Please design the bottom cross member for the frame of a castor-mounted cabinet. It serves front and rear, so we need 120 a year.

It spans the 750 mm between two corner posts of 50 x 50 x 2 tube, flush with their faces. Measure along it from mid-length. At each end a castor pad, 100 square and 10 thick, sits under it from 318 outward, lapping the inner 18 mm of its underside. The pad also joins the side member there. The castor's centre lies 57 mm inside the sill's centre line and 7 mm short of the post; the wheel of a swivel castor can trail 46 mm any way.

The cabinet may weigh 400 kg and can rock on two opposite castors, which puts 200 kg on one. A light floor sheet hangs under it on M5 screws at ±160 on the centre line. At the rear a panel clip sits on top at the middle. Dry halls, up to 45 °C.

The castor stands close to the post, so this sill is bent little along its length. Mostly it is twisted, as the wheel can stand 57 + 46 = 103 mm to one side. A closed tube resists that well: if one sill took the full 200 kg alone, the shear would be 1960 x 103 / (2 x 48² x 2) = 22 MPa.

I therefore use the posts' own section, 50 x 50 x 2 in S235, sawn square to 750 mm. The ends butt on the posts and the faces run flush, so the pads and the floor meet one level surface.

Two 7 mm holes in the underside, at ±160, take blind rivet nuts for the floor's M5 screws. The inside can't be reached once the ends are welded, and the wall alone would give 2.5 turns of thread. Until the nuts go in, the same holes let hot air out during welding. The sill is powder coated with the frame, with its holes masked.

The part in CadQuery (millimetres):

```python
"""Cross sill."""

import cadquery as cq


def both(v):
    return [-v, v]


def grid(us, vs):
    return [(u, v) for v in vs for u in us]


RIVET_HOLE = {4: 6, 5: 7}
WIDTH = 850
TUBE, WALL, TUBE_R = 50, 2, 4
OPEN_W = WIDTH - 2 * TUBE
FLOOR_SCREWS = both(160)


def tube(size, length):
    inner = size - 2 * WALL
    bore = cq.Workplane("XY").box(length, inner, inner).edges("|X").fillet(TUBE_R - WALL)
    return cq.Workplane("XY").box(length, size, size).edges("|X").fillet(TUBE_R).cut(bore)


length = OPEN_W
d = RIVET_HOLE[5]
spots = grid(FLOOR_SCREWS, [0])

holes = cq.Workplane("XY").workplane(offset=-TUBE).pushPoints(spots).circle(d / 2).extrude(TUBE)
rail = tube(TUBE, length).cut(holes)  # in the underside

result = rail
```
